Design the pin that ties a counterbalance rod to a robot's lower arm. It sits in a fork of the arm, and the rod's eye turns on it through a roller bearing.

- Fork: two iron cheeks, each 20 mm thick and 37 mm apart, bored 30 mm in line.
- Between them: a bearing ring of 30 mm bore, 25 mm wide, with a 6 mm spacer on each side.
- Pull of the rod: 34 kN at most, square to the pin, thousands of times a day.
- Neither the ring nor the cheeks may fret on the pin. It is fitted once, on a press.
- An M6 thread in the outer cheek, 24 mm from the bore's centre, is there to secure it.
- Oil mist and spray; 400 a year.

The bore fixes the diameter, so the first question is whether 30 mm is enough. Each cheek takes 17 kN, which shears the pin with 24 MPa. Taken as a beam between the middles of the cheeks, it bends with 378 Nm on 2.65 cm³, or 143 MPa. Tempered 42CrMo4 bears that for good.

To keep ring and cheeks from fretting I make the pin 30.02 mm over its nickel along its whole 77 mm, a press fit in all three. The nickel adds 0.02 mm to the diameter, so the steel is ground to 30.00 mm. It is hardened to 48 HRC first, against scoring as it goes in.

A head 62 mm across and 6 mm thick stops it against the outer cheek. A 6.6 mm hole, 24 mm off centre, takes an M6 screw, so the pin can neither turn nor back out. The head is just wide enough for the screw's 10 mm head. The pin is turned from bar and, once ground, plated against rust with 0.01 mm of chemical nickel, which lies evenly. Steel this hard can crack from the hydrogen it takes up in the bath, so the pin is baked at 200 °C for a day, straight after plating.

The part in build123d (millimetres):

```python
"""Crank pin."""

import math
from functools import cache
from typing import NamedTuple
from build123d import *

X, Y, Z, ORIGIN = Vector(1, 0, 0), Vector(0, 1, 0), Vector(0, 0, 1), Vector(0, 0, 0)


class Holes(NamedTuple):
    """Like holes whose mouths open toward up. depth is the full diameter's, tap the thread's length, sink a counterbore (d, depth), fine a fine pitch."""
    name: str
    at: list
    up: Vector
    d: float
    depth: float
    tap: float = 0
    sink: tuple = None
    ream: bool = False
    fine: float = 0

    @property
    def pitch(self):
        return self.fine or PITCH[self.d]


class Round(NamedTuple):
    """A turned shape about z. outer and bore are (d, z) or (d, z, fillet) with z rising; each groove, and each relief in the bore, is (d, from, to)."""
    outer: list
    bore: list = ()
    chamfer: float = 0.5
    grooves: list = ()
    reliefs: list = ()


def on(at, up, turn=0):
    """The plane at a point, facing up, turned about up."""
    across = Y if abs(up.X) > 0.99 else (X - up * up.X).normalized()
    return Plane(Vector(at), across.rotate(Axis(ORIGIN, up), turn), up)


def steps(start, *lengths):
    """The (d, z) corners of a stepped diameter, from its start and each (d, end)."""
    starts = [start, *(end for _, end in lengths)]
    return [corner for (d, end), z in zip(lengths, starts) for corner in ((d, z), (d, end))]


def cleared(name, at, up, d, depth, sunk=0):
    """Clearance holes for screws of size d, counterbored if sunk."""
    return Holes(name, [Vector(p) for p in at], up, CLEARANCE[d], depth, sink=(COUNTERBORE[d], sunk) if sunk else None)


PITCH = {3: 0.5, 4: 0.7, 5: 0.8, 6: 1, 8: 1.25, 10: 1.5, 12: 1.75, 16: 2, 20: 2.5, 24: 2}
CLEARANCE = {3: 3.4, 4: 4.5, 5: 5.5, 6: 6.6, 8: 9, 10: 11, 12: 13.5, 16: 17.5, 20: 22}
COUNTERBORE = {4: 8, 5: 10, 6: 11, 8: 15, 10: 18, 12: 20, 16: 25, 20: 42}
DRILL_POINT = 118
STOCK = 3
TIGHT = 0.02
FORK_GAP = 37
FORK_T = 20
FORK_PIN = 30
FORK_KEEPER = 24
CRANK_PIN_LENGTH = FORK_GAP + 2 * FORK_T
FORK_BOLT = Round(steps(-6, (62, 0), (FORK_PIN + TIGHT, CRANK_PIN_LENGTH)), chamfer=1)
FORK_BOLT_HOLES = cleared("keeper", [(FORK_KEEPER, 0, -6)], -Z, 6, 6)


def outline(plane, corners):
    """A polygon whose corners are (u, v) or (u, v, radius)."""
    turning = sum(a[0] * b[1] - a[1] * b[0] for a, b in zip(corners, [*corners[1:], corners[0]]))
    with BuildSketch(plane) as sketch:
        Polygon(*[c[:2] for c in corners][::1 if turning > 0 else -1], align=None)
        for u, v, radius in (c for c in corners if len(c) == 3):
            fillet(sketch.vertices().sort_by_distance((u, v, 0))[0], radius)
    return sketch.sketch


def spun(corners, plane=Plane.XY, mode=Mode.ADD):
    """Revolves a closed section of (d, z) or (d, z, fillet) corners about the plane's normal."""
    section = Plane(plane.origin, plane.x_dir, -plane.y_dir)
    revolve(outline(section, [(c[0] / 2, *c[1:]) for c in corners]), Axis(plane.origin, plane.z_dir), mode=mode)


def sleeve(bore, d, start, end, plane=Plane.XY, mode=Mode.ADD):
    spun([(bore, start), (d, start), (d, end), (bore, end)], plane, mode)


def contours(shape):
    """The outer and the inner contour of a turned shape, with its square outside corners chamfered."""
    def broken(corners, sense):
        path = [(corners[0][0] - sense * 99, corners[0][1]), *corners, (corners[-1][0] - sense * 99, corners[-1][1])]
        out = []
        for before, corner, after in zip(path, path[1:], path[2:]):
            here, a, b = (complex(p[0] / 2, p[1]) for p in (corner, before, after))
            a, b = (here - a) / abs(here - a), (b - here) / abs(b - here)
            square = (b / a).imag * sense > 0.999
            out += [(2 * p.real, p.imag) for p in (here - a * shape.chamfer, here + b * shape.chamfer)] if square else [corner]
        return out
    return broken(shape.outer, 1), broken(shape.bore, -1) if shape.bore else []


def grooved(*grooves):
    for d, start, end in grooves:
        sleeve(d, 2 * d, start, end, mode=Mode.SUBTRACT)


def turned(shape):
    outer, bore = contours(shape)
    spun([*outer, *reversed(bore or [(0, outer[0][1]), (0, outer[-1][1])])])
    grooved(*shape.grooves)
    for relief in shape.reliefs:
        sleeve(0, *relief, mode=Mode.SUBTRACT)


def drill_size(holes):
    return round((holes.d - holes.pitch) * 10 + 0.01) / 10 if holes.tap else round(2 * holes.d) / 2 - 0.25 if holes.ream else holes.d


def drill_depth(holes):
    return holes.depth + 0.5 * holes.ream


@cache
def hole_shape(holes):
    """One hole, with its mouth at the origin, down to the drill's point."""
    drill, depth = drill_size(holes), drill_depth(holes)
    widths = [holes.sink] if holes.sink else []
    widths += [(holes.d, holes.tap or holes.depth)] if drill != holes.d else []
    with BuildPart() as hole:
        spun([(0, STOCK), *steps(STOCK, *((d, -z) for d, z in widths), (drill, -depth)), (0, -depth - drill / 2 / math.tan(math.radians(DRILL_POINT / 2)))])
    return hole.part


def drilled(*groups):
    add([on(at, holes.up).location * hole_shape(holes._replace(name="", at=None, up=None)) for holes in groups for at in holes.at], mode=Mode.SUBTRACT)


def round_piece(shape, *holes):
    with BuildPart() as piece:
        turned(shape)
        if holes:
            drilled(*holes)
    return piece.part


result = round_piece(FORK_BOLT, FORK_BOLT_HOLES)
```
